Next to the motor in a toy's wheel drive sits a double gear: it takes the motor's speed down 3.67:1 and hands on to a wheel that turns four times slower again.

It runs on a fixed 2 mm steel pin. Heights start at the boss on which it rests, 4.4 mm across; the lid is at 10.2 mm. The motor's pinion has 9 teeth of module 0.5, 20°, shifted by +0.3, lies from 0.4 to 8.4 mm and is 10.65 mm away. The driven wheel has 40 teeth of module 0.5, unshifted, from 6.6 to 9.8 mm, 12.65 mm away. Below that wheel, on the same axis, is a pinion 6.3 mm across, which must stay clear. Both neighbours are acetal.

The motor gives 3.5 mN m at stall and 14,000 rpm unloaded, in both directions. Greased once. 200,000 a year, and it should run quietly.

The ratios set the teeth: 9 × 3.67 = 33 on the wheel and 40 / 4 = 10 on the pinion. The pinion is shifted by +0.3, which suits the 12.65 mm centres and lessens the undercut of so few teeth.

Unloaded it turns at 3,800 rpm between two acetal gears. I choose nylon 6, as unlike plastics wear less on each other and nylon damps noise. It is moulded in one piece, gated on the pinion's end.

The wheel is 3.1 mm wide and lies low. The pinion goes on up for 6.5 mm to reach the driven wheel, which it meets over 3.2 mm. At stall its teeth take 0.0035 × 3.67 / 0.0025 = 5.1 N, or 5.1 / (0.5 × 3.2 × 0.25) = 13 MPa in bending.

A recess under the wheel leaves a 1.1 mm web, so that the rim shrinks evenly. The 2.15 mm bore runs the whole 9.6 mm, which keeps the gear upright on its pin.

The part in FreeCAD (millimetres):

```python
"""First gear. The boss on which it rests is at z = 17; the gear is drawn 0.2 above it."""

import math
import FreeCAD as App
import Part
from FreeCAD import Vector

PIN_RUN = 2.15
TRAIN = (17.2, 20.3)
UPPER = (21.1, 26.8)
PINION = 10
SHIFT = 0.3
BACKLASH = 0.2
MODULE = 0.5
FIRST = 33


def polar(length, angle):
    return Vector(length * math.cos(math.radians(angle)), length * math.sin(math.radians(angle)), 0)


def teeth(module, count):
    """A 20 degree involute wheel with a tooth on its x axis; pinions are shifted."""
    shift, addendum = (SHIFT, 0.95) if count <= PINION else (0, 1)
    r, angle = module * count / 2, math.radians(20)
    base, tip, root = r * math.cos(angle), r + module * (addendum + shift), r - module * (1.25 - shift)

    def involute(a):
        return math.tan(a) - a

    def half(at):
        return math.degrees((math.pi / 2 + 2 * shift * math.tan(angle) - BACKLASH / 2) / count
                            + involute(angle) - involute(math.acos(min(base / at, 1))))

    def point(at, side, n):
        return polar(at, 360 * n / count + side * half(at))

    edges = []
    for k in range(count):
        rising, falling = ([point(at, side, k) for at in (base, (base + tip) / 2, tip)] for side in (-1, 1))
        edges += [
            Part.LineSegment(point(root, -1, k), rising[0]).toShape(),
            Part.Arc(*rising).toShape(),
            Part.LineSegment(rising[-1], falling[-1]).toShape(),
            Part.Arc(*falling[::-1]).toShape(),
            Part.LineSegment(falling[0], point(root, 1, k)).toShape(),
            Part.LineSegment(point(root, 1, k), point(root, -1, k + 1)).toShape(),
        ]
    return Part.Face(Part.Wire(edges))


def wheel(module, count, z0, z1):
    return teeth(module, count).translated(Vector(0, 0, z0)).extrude(Vector(0, 0, z1 - z0))


def recess(inner, outer, z0, z1):
    """Cores out a wheel between its hub and its rim, from z0 to z1."""
    base = Vector(0, 0, z0)
    hub = Part.makeCone(inner, inner + 0.1, z1 - z0, base)
    return Part.makeCone(outer, outer - 0.1, z1 - z0, base).cut(hub)


def bore(d, z0, z1):
    """Bores with a lead-in at z0."""
    lead_in = Part.makeCone(d / 2 + 0.2, d / 2, 0.3, Vector(0, 0, z0))
    return lead_in.fuse(Part.makeCylinder(d / 2, z1 - z0 - 0.3, Vector(0, 0, z0 + 0.3)))


gear = wheel(MODULE, FIRST, *TRAIN)
gear = gear.fuse(wheel(MODULE, PINION, TRAIN[1], UPPER[1])).removeSplitter()
gear = gear.cut(recess(2.3, 6.4, TRAIN[0], TRAIN[1] - 1.1))
gear = gear.cut(bore(PIN_RUN, TRAIN[0], UPPER[1]))

result = gear.removeSplitter()
Part.show(result)
```
